Inside the drone's nose we need one carrier for lidar, computer, radio and compass, so that they can be wired on the bench and fitted together.

It stands on a bulkhead's top edge, 12 mm deep, with two M3 threads 88 mm apart. Datum: midway between them, 4.5 mm behind the edge's front; x aft, z up.

- Lidar, 0.25 kg, 60 x 60 mm: seat centre at x -7.2, z 90.4, leaning 12° toward the nose; M3 threads on 48 (fore-aft) by 36 mm; its lead leaves downward, 8 mm ahead of centre.
- Computer with fan, 0.17 kg: mounting face at x 7.5, looking aft, centre z 47; M3 threads 64 mm high by 80 mm wide.
- Radio, 44 mm square: face at x -0.5, looking forward, centre z 39; ears 52 mm apart, one above the other.
- Compass, 16 mm square: to the left, away from power wires.

Lidar and radio leads run to the computer's front side. Full thrust gives 2 g. 100 a year.

Four devices face four ways, one of them at 12°, and a single printed PA12 piece holds all those angles without brackets to adjust. The load is small: 0.25 kg of lidar at 2 g is 5 N.

The backbone is a 3 mm upright plate, flush with the bulkhead's rear edge, with the computer screwed to its aft side. A 3 mm foot spreads over the bulkhead and takes the two M3 screws. The lidar's seat reaches forward over that foot, so two 3 mm gussets, 58 mm apart inside, run from foot to seat and carry it like a bracket. The left gusset's outer face also gives the compass a flat place to be bonded.

Two bosses hold the radio 5 mm off the plate with tapping screws. Behind it the plate has a 44 by 34 mm window, and higher up a 26 by 9 mm slot, so that radio and lidar leads go straight through to the computer. The lidar's seat is open in the middle for its lead.

The model, in FreeCAD:

```python
"""Sensor cradle. The brief's datum lies at x -169.5, y 0, z 53 here; x points aft, y to the right and z up."""

import FreeCAD as App
import Part
from FreeCAD import Vector

SIDES = (-1, 1)  # left, right
CLEAR = {3: 3.4, 4: 4.5, 5: 5.5}  # clearance holes
PILOT = 2.3  # for 2.9 tapping screws
BELLY_TILT, BELLY_Z = 12, 235
DECK_W = 53
BULKHEAD_T = 12
FRONT_U = -168
FRONT_TOP = DECK_W
LIDAR_X = -143
LIDAR_Z = 412
LIDAR_BOX = (60, 60, 33)
LIDAR_HOLES = (48, 36)
CRADLE_PLATE, CRADLE_SCREW, CRADLE_WAY, GUSSET_Y = (-165, -162), (-169.5, 44), (26, 9, 131), (29, 32)
COMPUTER_W = 100
COMPUTER_HOLES = (64, 80)
RADIO_W = 92
RADIO_EARS = 52
X_AXIS, Y_AXIS, Z_AXIS = Vector(1, 0, 0), Vector(0, 1, 0), Vector(0, 0, 1)
BELLY = App.Placement(Vector(0, 0, BELLY_Z), App.Rotation(Y_AXIS, BELLY_TILT))
LIDAR = BELLY.inverse() * App.Placement(Vector(LIDAR_X, 0, LIDAR_Z), App.Rotation())


def block(x0, x1, y0, y1, z0, z1):
    return Part.makeBox(x1 - x0, y1 - y0, z1 - z0, Vector(x0, y0, z0))


def rounded(box, r, axis):
    """The box with its edges along that axis rounded."""
    return box.makeFillet(r, [e for e in box.Edges if abs(e.tangentAt(e.FirstParameter).dot(axis)) > 0.9])


def prism(points, along):
    """A polygon, extruded along that vector."""
    return Part.Face(Part.makePolygon([*points, points[0]])).extrude(along)


def grid(size):
    return [(a * size[0] / 2, b * size[1] / 2) for a in SIDES for b in SIDES]


plate_x0, plate_x1 = CRADLE_PLATE
plate_t = plate_x1 - plate_x0
front_x = FRONT_U - BULKHEAD_T / 2
radio_x = plate_x0 - 5

# upright plate
shoulder_z = 139
half = [(48, FRONT_TOP), (48, shoulder_z), (32, 150)]
points = [Vector(plate_x0, y, z) for y, z in half] + [Vector(plate_x0, -y, z) for y, z in half[::-1]]
plate = prism(points, X_AXIS * plate_t)
plate = plate.makeFillet(6, [e for e in plate.Edges if abs(e.CenterOfMass.z - shoulder_z) < 0.01])

# foot and gussets
foot = block(front_x, plate_x1, -49, 49, FRONT_TOP, FRONT_TOP + 3)
gussets = []
for side in SIDES:
    profile = [(front_x, FRONT_TOP + 1), (plate_x1 - 1, FRONT_TOP + 1), (plate_x1 - 1, 150), (-204, 140)]
    gussets.append(prism([Vector(x, side * GUSSET_Y[0], z) for x, z in profile],
                         Vector(0, side * (GUSSET_Y[1] - GUSSET_Y[0]), 0)))
cradle = plate.multiFuse([foot, *gussets])
cradle = cradle.cut(block(-50, 50, -50, 50, 0, 40).transformed(LIDAR.toMatrix()))

# lidar shelf
length = LIDAR_BOX[0] + 2
shelf = rounded(block(-length / 2, length / 2, -32, 32, -3, 0), 5, Z_AXIS)
cuts = [Part.makeCylinder(CLEAR[3] / 2, 5, Vector(x, y, -4)) for x, y in grid(LIDAR_HOLES)]
cuts.append(rounded(block(-21, 1, -12, 12, -4, 1), 4, Z_AXIS))
shelf = shelf.cut(cuts)
cradle = cradle.fuse(shelf.transformed(LIDAR.toMatrix()))

# radio posts
ears = [RADIO_W + side * RADIO_EARS / 2 for side in SIDES]
cradle = cradle.multiFuse([Part.makeCylinder(3.5, 6, Vector(radio_x, 0, z), X_AXIS) for z in ears])

# holes and cable ways
cuts = [Part.makeCylinder(PILOT / 2, 10, Vector(radio_x - 1, 0, z), X_AXIS) for z in ears]
for z, y in grid(COMPUTER_HOLES):
    cuts.append(Part.makeCylinder(CLEAR[3] / 2, 5, Vector(plate_x0 - 1, y, COMPUTER_W + z), X_AXIS))
for width, height, z, r in ((44, 34, RADIO_W, 5), (*CRADLE_WAY, 3)):
    way = block(plate_x0 - 1, plate_x1 + 1, -width / 2, width / 2, z - height / 2, z + height / 2)
    cuts.append(rounded(way, r, X_AXIS))
for side in SIDES:
    cuts.append(Part.makeCylinder(CLEAR[3] / 2, 5, Vector(CRADLE_SCREW[0], side * CRADLE_SCREW[1], FRONT_TOP - 1)))

result = cradle.cut(cuts).removeSplitter()
Part.show(result)
```
